When its air is let out, a limp film tube 11 mm wide has to roll itself up again, and this spring does the rolling. It lies in a flat pocket 4.4 mm wide along the tube, fixed only near the root and free to slide elsewhere. The air port, 1.2 mm across, is the datum: the spring must let the air through there. The pocket runs 87 mm from the port to the tip. On the root side, a sleeve with a slot 2.3 mm wide begins 2.8 mm from the port, and is 4.8 mm long. From 1.2 mm beyond the port, the shoe under the pocket bends the spring up by 18° at 3 mm radius, to the side on which it coils. The coil may be 15 mm across. Each push pulls the spring straight, up to once a second for 200 hours a year, and it should take back no more than 0.1 N. Twenty a year are used.

Fatigue decides this part: 200 hours at a stroke a second is 720,000 full straightenings. Stress grows with thickness over coil radius, so I take the thinnest strip that still rolls the film, 0.03 mm, in 301 hard-rolled to 1900 MPa.

It sits in five half turns, from 6.2 mm radius down to 3.7 mm. Each is set 35° tighter than it sits, so that it grips the film. The tightest free radius is then 3.13 mm, and straightening it costs 190,000 × 0.03/(2 × 3.13) = 910 MPa, under half the strength. At 4 mm width it pulls with about 0.09 N at the tip.

The strips are laser-cut, then clamped flat in a stack while their edges are polished, since fatigue cracks would start at a burr or a melted spot. Each is then coiled and stress-relieved by itself, since that heat would ruin the film. A 1.4 mm hole clears the port, and the root narrows to 2.2 mm for the sleeve. It ends short of the pocket's tip, which leaves it room to slide, and its corners are rounded so as not to pierce the film.

The part in build123d (millimetres):

```python
"""Rear return strip, coiled as it sits, not as it is set.

The air port's middle is at y = 0, z = 10.6. From there z runs toward the ramp, and x points to the side on which the strip coils.
The horn is the film tube; values marked "front" belong to another strip.
"""

from build123d import *

EDGE = 0.1
STEM_L = 3
SHOE_X = 1.2
RAMP_Z = 11.8  # the shoe's ramp begins here
SPLAY = {"front": 52, "rear": 18}  # degrees: the ramp's slope
RAMP_BEND_R = {"front": 5.5, "rear": 3}
PORT_Z = 10.6
FILM_PORT_D = 1.4
TAIL_W, FLARE_L = 2.2, 2  # the tab under the sleeve, which carries no air
SLEEVE_L = 4.8
HORN_W = 11
FILM_T = 0.025
COIL_ON_RAMP, OUTER_FLAT, COIL_FLAT = {"front": 0.2, "rear": 2}, {"front": 0.3, "rear": 1.2}, 0.3  # a rear coil's outer turn stands off behind it
COIL_RADII = {"front": (5.5, 5, 4.5, 4, 3.5), "rear": (6.2, 5.7, 5.1, 4.5, 3.7)}  # half turns, at the plane between the films
TIP_L, TIP_CORNER = 1.5, 1.2
STRIP_W = 4
STRIP_T = 0.03
STRIP_SHORT = 10  # degrees: it ends 2 short of its pocket's tip, and slides 0.6 toward it as the horn unrolls
STRIP_COVER_W = 6
STRIP_COVER_T = 0.1
TAIL_Z, FLARE_Z = STEM_L + EDGE, STEM_L + SLEEVE_L + EDGE
SEAM_X = SHOE_X + STRIP_COVER_T + STRIP_T + FILM_T  # the plane between the films
LAYERS = {
    "inner film": (0, FILM_T, HORN_W, False),
    "outer film": (-FILM_T, FILM_T, HORN_W, True),
    "return strip": (-FILM_T - STRIP_T, STRIP_T, STRIP_W, True),
    "strip cover": (SHOE_X - SEAM_X, STRIP_COVER_T, STRIP_COVER_W, True),
}
CUT = Mode.SUBTRACT
SIDE_VIEW = Plane(origin=(0, 0, 0), x_dir=(0, 0, 1), z_dir=(0, 1, 0))  # its x runs along the horn, its y to the side on which the strip coils


def ribbon(start, steps, thickness):
    """The side view of a layer that lies left of a path of straights (length) and bends (angle, radius)."""
    with BuildSketch(SIDE_VIEW) as side:
        with BuildLine():
            ends = []
            for offset in (0, thickness):
                way = Vector(1, 0)
                at = first = Vector(start) + way.rotate(Axis.Z, 90) * offset
                for step in steps:
                    if isinstance(step, tuple):
                        angle, radius = step
                        at = JernArc(at, way, radius - offset * angle / abs(angle), angle) @ 1
                        way = way.rotate(Axis.Z, angle)
                    else:
                        at = Line(at, at + way * step) @ 1
                ends.append((first, at))
            for a, b in zip(*ends):
                Line(a, b)
        make_face()
    return side.sketch


def end_faces(part, width, thickness):
    """Those ends of a layer that have its full width."""
    return part.faces().filter_by(lambda f: abs(f.area - width * thickness) < 1e-6)


def up_the_ramp(end, start_z, offset, run):
    """Along the shoe and up its ramp, so far inside the plane between the films."""
    return [RAMP_Z - start_z, (SPLAY[end], RAMP_BEND_R[end] - offset), run]


def layer_steps(end, layer):
    """A layer's way from its tab to the middle of the coil, on its convex face."""
    offset = LAYERS[layer][0]
    first, *inner, last = [r - offset for r in COIL_RADII[end]]
    turns = [(180, first), OUTER_FLAT[end], *[step for r in inner for step in ((180, r), COIL_FLAT)]]
    tip = [(180 - STRIP_SHORT, last), EDGE] if layer == "return strip" else [(180, last), TIP_L]
    return [*up_the_ramp(end, TAIL_Z, offset, COIL_ON_RAMP[end]), *turns, *tip]


def root_outline(width):
    """Half of a layer's root, as (z, y): its tab, and the flare to its full width."""
    return [(TAIL_Z, TAIL_W / 2), (FLARE_Z, TAIL_W / 2), (FLARE_Z + FLARE_L * (width - TAIL_W) / (HORN_W - TAIL_W), width / 2)]


end = "rear"
layer = "return strip"

offset, thickness, width, ported = LAYERS[layer]
side = ribbon((TAIL_Z, SEAM_X + offset), layer_steps(end, layer), thickness)
with BuildPart() as part:
    extrude(side, amount=width / 2, both=True)
    with BuildSketch(Plane.YZ.offset(SEAM_X + offset)):
        Polygon(*[(y, z) for z, y in root_outline(width)][::-1], (width / 2, TAIL_Z), align=None)
        mirror(about=Plane.YZ)
        if ported:
            with Locations((0, PORT_Z)):
                Circle(FILM_PORT_D / 2)
    extrude(amount=thickness, dir=(1, 0, 0), mode=CUT)
    tip = end_faces(part, width, thickness)[0]
    with BuildSketch(Plane(tip.center(), x_dir=tip.normal_at(), z_dir=tip.normal_at().cross(Vector(0, 1, 0)))):
        with Locations((EDGE, 0)):
            Rectangle(TIP_CORNER + EDGE, width + 2 * EDGE, align=(Align.MAX, Align.CENTER))
        RectangleRounded(4 * TIP_CORNER, width, TIP_CORNER, align=(Align.MAX, Align.CENTER), mode=CUT)
    extrude(amount=TIP_CORNER / 4, both=True, mode=CUT)

result = part.part
```
